When the pool cleaner is lifted out, the water inside has to leave through two holes in its floor. In the pool the same holes must be shut, or the pump sucks through them. This part is the valve, without spring or hand control.

Datum is its hinge pin: 3 mm in diameter, horizontal, 4 mm below the flat underside of the floor and 20 mm above the ground. The hole is 36 mm across, with its centre 27 mm from the pin. The lugs that hold the pin leave 24 mm between them. There is 55 mm of room from the pin past the hole, and 18 mm behind it. An open valve mustn't touch the ground while the machine stands on its wheels.

Lifted full, up to 200 mm of water stands on the hole, about 2 N. In the pool, suction of up to 1 kPa pulls it shut. 40,000 a year.

PP is slightly lighter than water, so this flap floats shut in the pool and falls open in air. That replaces a spring, and suction adds about 1 N once the pump runs. It is injection moulded with a side pin for the hinge bore.

The plate is a 43 mm disc, 2 mm thick, which overlaps the hole by 3.5 mm all round and lies flat on the underside. A 23.4 mm wide knuckle fills the space between the lugs with 0.3 mm a side; the 3.3 mm bore is loose on its pin, since grit will get in.

The opening needs a stop. A heel reaches 7 mm behind the pin and meets the floor's underside at 20°. The disc's far edge then hangs about 5 mm above the ground; at 25° only about 1 mm would be left. The water's 2 N at 27 mm put about 9 N on the heel, which then touches 6 mm behind the pin and runs the full width of the knuckle.

The model, in CadQuery:

```python
"""Drain flap."""

import math
import cadquery as cq

FLOOR_Z = 24
DRAIN_Z = 20
DRAIN_REACH = 27
DRAIN_D = 36
DRAIN_OPEN = 20
KNUCKLE_WIDTH = 23.4
PIN_D = 3

seat, heel = FLOOR_Z - DRAIN_Z, 7
stop = (seat - heel * math.sin(math.radians(DRAIN_OPEN))) / math.cos(math.radians(DRAIN_OPEN))

lid = (
    cq.Workplane("XY", origin=(0, 0, seat))
    .center(DRAIN_REACH, 0)
    .circle(DRAIN_D / 2 + 3.5)
    .extrude(-2)
    .center(6 - DRAIN_REACH, 0)
    .rect(12, KNUCKLE_WIDTH)
    .extrude(-2)
)
knuckle = (
    cq.Workplane("XZ")
    .circle(2.9)
    .extrude(KNUCKLE_WIDTH / 2, both=True)
    .polyline([(0, seat), (-heel, stop), (-heel, 0), (0, -1), (2.9, 0), (3.2, seat)])
    .close()
    .extrude(KNUCKLE_WIDTH / 2, both=True)
)
pin = cq.Workplane("XZ").circle((PIN_D + 0.3) / 2).extrude(KNUCKLE_WIDTH, both=True)

result = lid.union(knuckle).cut(pin)
```
